At the bottom of a delta arm, three pairs of rods carry a small tool plate that doses weeds and moves about once a second, so every gram counts. The pairs stand 120 degrees apart; in each, two 12 mm balls lie 96 mm from each other, on a line that passes 60 mm from the plate's centre, on studs with an M5 thread 8 mm long and a shoulder 14 mm from the ball's middle, and the rod ends swing 42 degrees about them. Two dosing valves stand upright, 10 mm either side of the centre on a line parallel to one pair, with M10 x 1 necks that pass through and are clamped by nozzles from below across a thickness of 10 mm. It meets herbicide, rain and dust, and 24 are wanted a year.

The studs point along each pair's line, so their threads must enter the ends of three short bars. With the balls 96 mm apart and 14 mm from their shoulders, each bar is 68 mm long. I make it 12 mm wide and 10 mm thick, which leaves 2.5 mm above and below an M5 thread.

Webs 24 mm wide join the bars to a small hub, and all else is cut away. The star weighs about 170 g; a full disc out to the bars' ends would weigh more than twice that. The gaps beside the bars also give the rod ends room to swing. Fillets of 6 and 8 mm ease the inner corners and suit a milling cutter.

The valves pass through plain 10.2 mm holes, and their nozzles clamp them, so no fine thread is cut in aluminium. The piece is milled from 6061 plate; the six stud threads are tapped in a jig, because they set the arm's geometry. Tumbling takes off the edges, and clear anodising guards against the herbicide.

CAD program (CadQuery, mm):

```python
"""Platform."""

import math

import cadquery as cq

PITCH = {3: 0.5, 4: 0.7, 5: 0.8, 6: 1, 8: 1.25, 10: 1.5, 12: 1.75}
PLATFORM_R = 60
ROD_PAIR = 96
BALL_REACH = 14
BALL_THREAD = 8
BAR_LENGTH = ROD_PAIR - 2 * BALL_REACH
PLATFORM_T, PLATFORM_BAR, PLATFORM_HUB = 10, 12, 44
VALVE_PAIR = 20
VALVE_THREAD = 10
HOSE_ARM = 3


def tap(body, seats, d, depth):
    """Blind threads, with three pitches of drilled hole below them."""
    for seat in seats:
        body = body.copyWorkplane(cq.Workplane(seat)).hole(d, depth)
        body = body.copyWorkplane(cq.Workplane(seat)).hole(round(d - PITCH[d], 1), depth + 3 * PITCH[d])
    return body


def turned(x, y, turn):
    """Where the point (x, y) of an arm lies when the arm is turned about the centre."""
    a = math.radians(turn)
    return (x * math.cos(a) - y * math.sin(a), x * math.sin(a) + y * math.cos(a))


def corners(x, y):
    """Picks the upright edges that lie as far from the centre as (x, y)."""
    return lambda e: abs(math.hypot(e.Center().x, e.Center().y) - math.hypot(x, y)) < 0.01


ARM_TURNS = (0, 120, 240)
PLATFORM_SEATS = [
    cq.Plane(
        origin=(*turned(PLATFORM_R, side * BAR_LENGTH / 2, turn), 0),
        xDir=(0, 0, 1),
        normal=(*turned(0, side, turn), 0),
    )
    for turn in ARM_TURNS
    for side in (-1, 1)
]
VALVE_PLACES = [turned(0, end * VALVE_PAIR / 2, ARM_TURNS[HOSE_ARM - 1]) for end in (1, -1)]

outer, inner, end, web = PLATFORM_R + PLATFORM_BAR / 2, PLATFORM_R - PLATFORM_BAR / 2, BAR_LENGTH / 2, 12
lobe = [
    (PLATFORM_HUB / 2, -web),
    (inner, -web),
    (inner, -end),
    (outer, -end),
    (outer, end),
    (inner, end),
    (inner, web),
    (PLATFORM_HUB / 2, web),
]
star = [turned(x, y, turn) for turn in ARM_TURNS for x, y in lobe]

platform = (
    cq.Workplane("XY")
    .polyline(star)
    .close()
    .extrude(PLATFORM_T / 2, both=True)
    .edges("|Z")
    .filter(corners(inner, web))
    .fillet(6)
    .edges("|Z")
    .filter(corners(PLATFORM_HUB / 2, web))
    .fillet(8)
)
platform = (
    platform.copyWorkplane(cq.Workplane("XY", origin=(0, 0, PLATFORM_T / 2)))
    .pushPoints(VALVE_PLACES)
    .hole(VALVE_THREAD + 0.2, PLATFORM_T)
)
platform = tap(platform, PLATFORM_SEATS, 5, BALL_THREAD + 2)

result = platform
```
